A toy-sized centrifugal pump needs its rotor, 20,000 a year. It sits on a plain 2 mm steel shaft that turns at about 5,800 rpm in water, with 0.7 mN m running and 2.2 at starting. Measured back from the shaft's end: a fixed seal boss, 8.4 mm across, faces the rotor at 4.4; the chamber is 20 across; its front wall is level with the shaft's end and has a central inlet 6 wide and 2.2 long. The shaft has a little end play. About 0.6 m of head is wanted at 10 ml/s, and sand or hair may come in with the water.

Head comes from tip speed. At 14 mm across and 5,800 rpm the tip runs at 4.25 m/s, and u²/2g = 0.92 m, which leaves a third for losses.

Acetal suits it: it moulds well, takes up little water and keeps a press fit. The bore is 1.94 ±0.035 mm, so even the widest is 0.025 mm tight on the shaft. It is blind and 3.8 mm deep. Its floor stops on the shaft's end and sets the height without a gauge: 0.6 mm off the seal boss, for the end play.

Five straight radial vanes, 0.9 mm thick and 2.2 high, stand on a 0.9 mm disc. They leave 0.7 mm to the front wall and about 3 mm at the rim, so grit can pass. The hub is 3.9 mm across, nearly 1 mm of wall round the shaft. Its rounded nose reaches 0.9 mm into the inlet and leaves a ring for the water.

The model, in build123d:

```python
"""Impeller. z runs toward the inlet from the back of the disc, which lies 3.8 mm behind the shaft's end."""

import math
from build123d import *

MOTOR_L = 25
MOTOR_BOSS_H = 1.6
SHAFT_L = 9
LEAD_IN, ROOT_R = 0.3, 0.4
MOTOR_BACK_Z = 6.4  # this and the other _Z values count along the shaft from the pump's rear end
MOTOR_Z = MOTOR_BACK_Z + MOTOR_L
SEAL_L = 2
SEAL_Z = MOTOR_Z + MOTOR_BOSS_H + 0.1
SEAL_BOSS_Z = SEAL_Z + SEAL_L + 0.9
COVER_R = 0.8
IMPELLER_Z = SEAL_BOSS_Z + 0.6  # clears the motor's end play
IMPELLER_D, IMPELLER_H, IMPELLER_DISC = 14, 3.1, 0.9
IMPELLER_HUB, IMPELLER_BORE = 3.9, 1.94
IMPELLER_SEAT = MOTOR_Z + SHAFT_L - IMPELLER_Z  # the bore is blind: its floor stops on the shaft's end
VANES, VANE_T = 5, 0.9
ON_FLOOR = (Align.CENTER, Align.CENTER, Align.MIN)

with BuildPart() as impeller:
    Cylinder(IMPELLER_D / 2, IMPELLER_DISC, align=ON_FLOOR)
    with BuildSketch(Plane.XY.offset(IMPELLER_DISC)) as vanes:
        Circle(IMPELLER_HUB / 2)
        with PolarLocations(0, VANES):
            Rectangle(IMPELLER_D / 2 - 0.1, VANE_T, align=(Align.MIN, Align.CENTER))
        fillet([v for v in vanes.vertices() if abs(math.hypot(v.X, v.Y) - IMPELLER_HUB / 2) < 0.01], ROOT_R)
    extrude(amount=IMPELLER_H - IMPELLER_DISC)
    with Locations((0, 0, IMPELLER_H)):  # the hub's nose
        Cone(IMPELLER_HUB / 2, IMPELLER_HUB / 2 - 0.1, IMPELLER_SEAT + IMPELLER_DISC - IMPELLER_H, align=ON_FLOOR)
    fillet(impeller.edges().group_by(Axis.Z)[-1], COVER_R)
    Cylinder(IMPELLER_BORE / 2, IMPELLER_SEAT, align=ON_FLOOR, mode=Mode.SUBTRACT)
    chamfer(impeller.edges().group_by(Axis.Z)[0].sort_by(SortBy.RADIUS)[0], LEAD_IN)

result = impeller.part
```
